- Rear end of a frameless motor in a robot's shoulder. It holds the shaft's rear bearing and carries a brake. Two per robot, 300 a year.
- Datum: the motor's front face, measured backward.
- Housing: outside 80 mm, rear face at 53 mm, bore 74.02 mm from 43.5 mm back. Three radial holes for M3 at 48.5 mm, at 0°, 120° and 240°.
- Bearing: 6001, 28 x 8 mm, from 44 to 52 mm. The front bearing locates the shaft; this one is pressed on the shaft, and its outer ring must slide lengthwise in the seat.
- Rotor and stator have a gap of only 0.6 mm all round.
- The brake, 56 mm across, stands on a face at 56 mm. It has three M3 screws on a 50 mm circle at 30°, 150° and 270°, and holds 1.3 N m.
- The shaft runs out through the middle.

The 0.6 mm rotor gap decides how this is made. Bearing seat and spigot are turned in one chucking, so they share an axis. The spigot is 73.98 mm in a 74.02 mm bore and can shift the shaft only 0.02 mm.

The seat is 28.01 mm wide and 8.1 mm deep, so the bearing can slide as the shaft warms. Behind it a lip with a 23 mm opening backs the outer ring and clears the turning inner one.

An 80 mm rim, 3 mm thick, stops against the housing and puts the brake's face at 56 mm. Three radial M3 threads in the spigot hold the cap, which leaves the rear face free for the brake. Its three threads are turned 30° from the radial ones, since in line only 0.5 mm of metal would part them. Brake torque puts only 1.3 / (3 x 0.025) = 17 N on each screw, so aluminium is ample.

The part in FreeCAD (millimetres):

```python
"""Motor cap."""

import math
import FreeCAD as App
import Part
from FreeCAD import Vector

X = Vector(1, 0, 0)
Z = Vector(0, 0, 1)
PITCH = {2.5: 0.45, 3: 0.5, 4: 0.7, 5: 0.8, 6: 1, 8: 1.25, 10: 1.5, 16: 1.5}  # M16 is the fine thread
TAP_DRILL = {2.5: 2.05, 3: 2.5, 4: 3.3, 5: 4.2, 6: 5, 8: 6.8, 10: 8.5, 16: 14.5}


def circle(pcd, count, first=0):
    """Points spread evenly on a pitch circle."""
    turns = [math.radians(first + 360 * k / count) for k in range(count)]
    return [(pcd / 2 * math.cos(a), pcd / 2 * math.sin(a)) for a in turns]


def pattern(points, z, way=Z):
    """Screw places at points of the plane z."""
    return [(Vector(x, y, z), way) for x, y in points]


def radial(radius, angle, z):
    """A screw place on a cylinder about z."""
    way = App.Rotation(Z, angle).multVec(X)
    return way * radius + Z * z, way


MOTOR_D = 80
MOTOR_END = 56
REAR_BEARING_Z = 44
MOTOR_CAP = [(28.01, REAR_BEARING_Z, 0.5), (73.98, REAR_BEARING_Z, 0.5), (73.98, MOTOR_END - 3), (MOTOR_D, MOTOR_END - 3, 0.5), (MOTOR_D, MOTOR_END, 0.5),
             (23, MOTOR_END), (23, REAR_BEARING_Z + 8.1), (28.01, REAR_BEARING_Z + 8.1)]
CAP_SCREWS = [radial(MOTOR_D / 2, angle, 48.5) for angle in (0, 120, 240)]
BRAKE_HOLES = circle(50, 3, 30)


def drill(shape, places, d, depth, start=0):
    """Holes from start below each screw place, depth deep."""
    for point, way in places:
        shape = shape.cut(Part.makeCylinder(d / 2, depth, point - way * start, way * -1))
    return shape


def tap(shape, places, d, depth, start=0):
    """Blind threads, drilled three pitches deeper."""
    shape = drill(shape, places, d, depth, start)
    return drill(shape, places, TAP_DRILL[d], depth + 3 * PITCH[d], start)


def chamfered(profile):
    """The corners of a turned profile in the XZ plane, with its chamfers worked in."""
    points, corners = [Vector(p[0] / 2, 0, p[1]) for p in profile], []
    for k, p in enumerate(points):
        beside = (points[k - 1], points[(k + 1) % len(points)])
        corners += [p + (q - p).normalize() * profile[k][2] for q in beside] if len(profile[k]) > 2 else [p]
    return corners


def turned(profile):
    corners = chamfered(profile)
    face = Part.Face(Part.makePolygon(corners + corners[:1]))
    return face.revolve(Vector(0, 0, 0), Z, 360)


cap = turned(MOTOR_CAP)
cap = tap(cap, CAP_SCREWS, 3, 8.6, 2.9)
cap = drill(cap, pattern(BRAKE_HOLES, MOTOR_END), 3, MOTOR_END - REAR_BEARING_Z)

result = cap
Part.show(result)
```
